Please cover the outer half of a walking robot's left thigh. Datum: where the hip's pitch and roll axes cross; x forward, y outward, z up. The knee axis is at z = −270.

- The thigh plate's outer face is at y = 73, with M3 threads at x = ±27, z = −135 and at x = 0, z = −47 and −223.
- Belt pulleys on both axes reach y = 85. At the two threads on x = 0, the belt's runs leave 28 mm free.
- The inner half meets you at y = 10. It has 3.6 mm holes at (x, z) = (49.5, −200), (48.5, −70) and (−50.5, −135).
- Hip and shank frames swing inside y = 64. The knee bends 120°, and the calf, 68 mm deep, folds up behind.
- Shorts hang at y = 93.

It carries only knocks. Three a year, painted white.

Three a year and a hollow, curved shape call for powder-printed PA12, with 2 mm walls and no mould.

At the hip and knee axes the outside lies at y = 90, so the inner wall clears the pulleys by 3 mm. The widest point, 91 mm, stays inside the shorts. Four 10 mm bosses stand on the thigh plate. Two of them pass between the belts' runs with 9 mm to spare each side.

Up to y = 64 the ends are cut open for the hip and shank, while the side skin runs on past both axes. Behind the knee a scoop makes room for the calf. A wall follows its edge down to 0.5 mm above the plate's face. Beside the plate's rim up to 6 mm stay open, which keeps fingers out of the belt's channel, but not grit.

On the knee axis the side skin stays whole, with its full 2 mm. A 12 mm hole there would lie only 5 mm in front of the turning pulley, where a fingertip could touch it, and no screw or tool needs one.

Three 3 mm pegs line up the seam. In 3.6 mm holes they allow for 0.3 mm of scatter each way between printed halves. The shallow front grooves are only for looks.

The model, in CadQuery:

```python
"""Left thigh outer cover."""

import math
import cadquery as cq

THIGH = 270
CLEAR = 3.4  # for M3 screws
OUT_Y, IDLE = 29, 30  # output face of a pitch reducer; the face of a cross that carries a trunnion
REDUCER_LENGTH = 38
IN_Y = OUT_Y + REDUCER_LENGTH
TRUNNION_COLLAR_L = 11
FORK = IDLE + TRUNNION_COLLAR_L
CHEEK_OUTER_T, CHEEK_SEAT = 8, 2
# an outer cover is also screwed down inside each belt's loop
THIGH_COVER_SCREWS = [(-27, -THIGH / 2), (27, -THIGH / 2), (0, -47), (0, 47 - THIGH)]
WALL = 2
SEAM = 0.2
BOSS_D, BOSS_FLOOR, BOSS_WELL = 10, 3, 6.4
PEG_D, PEG_LENGTH, PEG_BOSS, PEG_BOSS_L, PEG_INSET = 3, 4, 8, 6, 4.5  # pegs keep a seam in line
GROOVE_WIDTH, GROOVE_DEPTH = 1.2, 0.8
THIGH_SEAM, THIGH_SEAM_Z = 32, (5, 75)  # of the plate in front, from the leg's middle; the thigh's plate stands over the knee
LEG_MID = 10
KNEE_R = 46
HIP_R = 44
SQUARENESS = 6  # of a section: 2 is an ellipse, 6 nearly square
# height, rear and front in x, outer side in y
THIGH_ROWS = [(-THIGH, -KNEE_R, KNEE_R + 1.5, 90), (-200, -53, 54, 91), (-135, -55, 56, 91), (-70, -52, 53, 91), (0, -HIP_R, HIP_R, 90)]
HIP_GAP = [(-80, 60), (80, 60), (80, -54), (-3, -54), (-30, -100), (-80, -100)]
KNEE_GAP = [(80, 6), (0, 6), (0, 60), (-40, 108), (-80, 108), (-80, -60), (80, -60)]
KNEE_SCOOP = [(-80, -12), (-42, -12), (-42, 18), (-28, 35), (-28, 63), (-38, 88), (-67, 123), (-80, 123)]
CHEEK_FACE = IN_Y - CHEEK_SEAT + CHEEK_OUTER_T
SLOT = (-FORK, IN_Y - CHEEK_SEAT - 1)


def studs(y, spots, d, height):
    """Cylinders at these (x, z), from y outward."""
    return cq.Workplane("XZ", origin=(0, y, 0)).pushPoints(spots).circle(d / 2).extrude(-height)


def beside(outline, y0, y1):
    """Extrudes an outline in (x, z) from y0 to y1."""
    return cq.Workplane("XZ", origin=(0, y0, 0)).polyline(outline).close().extrude(y0 - y1)


def at_knee(outline, dx=0, dz=0):
    return [(x + dx, z - THIGH + dz) for x, z in outline]


def section(z, x0, x1, y1, mid):
    """The outline across Z: x0 to x1 wide at mid, and from there out to y1."""
    x, half, high = (x0 + x1) / 2, (x1 - x0) / 2, y1 - mid
    power = 2 / SQUARENESS
    turns = [k * math.pi / 400 for k in range(401)]
    fine = [
        (x + half * math.copysign(abs(math.cos(t)) ** power, math.cos(t)), mid + high * (math.sin(t) ** power if 0 < k < 400 else 0))
        for k, t in enumerate(turns)
    ]
    run = [0]
    for a, b in zip(fine, fine[1:]):
        run.append(run[-1] + math.dist(a, b))
    between, i = [], 0
    for k in range(1, 14):
        s = run[-1] * k / 14
        while run[i + 1] <= s:
            i += 1
        f = (s - run[i]) / (run[i + 1] - run[i])
        between.append([a + (b - a) * f for a, b in zip(fine[i], fine[i + 1])])
    points = [cq.Vector(px, py, z) for px, py in (fine[0], *between, fine[-1])]
    ways = [cq.Vector(0, way * run[-1] / 14, 0) for way in (1, -1)]
    curve = cq.Edge.makeSpline(points, tangents=ways, parameters=list(range(15)), scale=False)
    line = cq.Edge.makeLine(cq.Vector(x0, mid, z), cq.Vector(x1, mid, z))
    return cq.Wire.assembleEdges([curve, line])


def closed_end(row, depth):
    """Rows from the tip of a barrel-shaped end to its full section."""
    z, x0, x1, y1 = row
    x, out = (x0 + x1) / 2, []
    for angle in range(6, 91, 12):
        along, f = math.cos(math.radians(angle)), math.sin(math.radians(angle))
        fy = 1 - (1 - f) ** 4 / 2
        out.append((z - depth * along, x + (x0 - x) * f, x + (x1 - x) * f, LEG_MID + (y1 - LEG_MID) * fy))
    return out


def evenly(rows):
    """Rows at even steps, on curves that pass through the given ones and never overshoot them."""
    steps = [math.hypot(b[0] - a[0], max(abs(v - u) for u, v in zip(a[1:], b[1:]))) for a, b in zip(rows, rows[1:])]
    rates = [[(v - u) / h for u, v in zip(a, b)] for a, b, h in zip(rows, rows[1:], steps)]
    slopes = [rates[0], *([2 * p * q / (p + q) if p * q > 0 else 0 for p, q in zip(a, b)] for a, b in zip(rates, rates[1:])), rates[-1]]
    out, count = [], min(max(round(2 * sum(steps) / min(steps)), 8), 30)
    for i in range(count):
        s, k = i * sum(steps) / (count - 1), 0
        while k < len(steps) - 1 and s > steps[k]:
            s, k = s - steps[k], k + 1
        t, h = s / steps[k], steps[k]
        out.append([
            (1 + 2 * t) * (1 - t) ** 2 * a + t * (1 - t) ** 2 * h * p + t * t * (3 - 2 * t) * b + t * t * (t - 1) * h * q
            for a, b, p, q in zip(rows[k], rows[k + 1], slopes[k], slopes[k + 1])
        ])
    return out


def flank(wall=0):
    """The outer half of the upright cover, or with wall the room inside it."""
    rows = evenly(THIGH_ROWS)
    mid = LEG_MID + SEAM
    if wall:
        mid -= 1
        pairs = [(rows[max(k - 1, 0)], rows[min(k + 1, len(rows) - 1)]) for k in range(len(rows))]
        rows = [
            [r[0], *(r[i] + wall * math.hypot(1, (b[i] - a[i]) / (b[0] - a[0])) * (1 if i == 1 else -1) for i in (1, 2, 3))]
            for r, (a, b) in zip(rows, pairs)
        ]
    runs = [closed_end(rows[0], KNEE_R - wall), rows, closed_end(rows[-1], wall - HIP_R)[::-1]]
    lofts = [cq.Solid.makeLoft([section(*r, mid) for r in run]) for run in runs]
    return cq.Workplane(obj=lofts[0].fuse(*lofts[1:]))


# places for pegs just inside the seam
rim = [(THIGH_ROWS[k][2] - PEG_INSET, THIGH_ROWS[k][0]) for k in (1, 3)] + [(THIGH_ROWS[2][1] + PEG_INSET, THIGH_ROWS[2][0])]

# the room inside, less the bosses for pegs and screws
room = flank(WALL).cut(studs(LEG_MID - PEG_BOSS_L, rim, PEG_BOSS, 2 * PEG_BOSS_L))
# a wall along the scoop keeps fingers out of the belt's channel; it ends just above the thigh plate's face
room = room.cut(beside(at_knee(KNEE_SCOOP, WALL + SEAM, -SEAM), CHEEK_FACE + 0.5, 100))
room = room.cut(studs(CHEEK_FACE, THIGH_COVER_SCREWS, BOSS_D, 200))

# grooves in the cover's skin
y, (low, high), w = LEG_MID + THIGH_SEAM, [z - THIGH for z in THIGH_SEAM_Z], GROOVE_WIDTH
corner = (30, y - w / 2, low)
lines = (
    cq.Workplane("XY", origin=corner)
    .box(50, w, high - low, centered=False)
    .union(cq.Workplane("XY", origin=corner).box(50, 60, w, centered=False))
    .cut(flank(GROOVE_DEPTH))
)

result = (
    flank()
    .cut(lines)
    .cut(room)
    .cut(studs(CHEEK_FACE - 1, THIGH_COVER_SCREWS, CLEAR, BOSS_FLOOR + 2))
    .cut(studs(CHEEK_FACE + BOSS_FLOOR, THIGH_COVER_SCREWS, BOSS_WELL, 200))
    .union(studs(LEG_MID - PEG_LENGTH, rim, PEG_D, PEG_LENGTH + 1))
    .cut(beside(HIP_GAP, *SLOT))
    .cut(beside(at_knee(KNEE_GAP), *SLOT))
    .cut(beside(at_knee(KNEE_SCOOP), -100, 100))
)
```
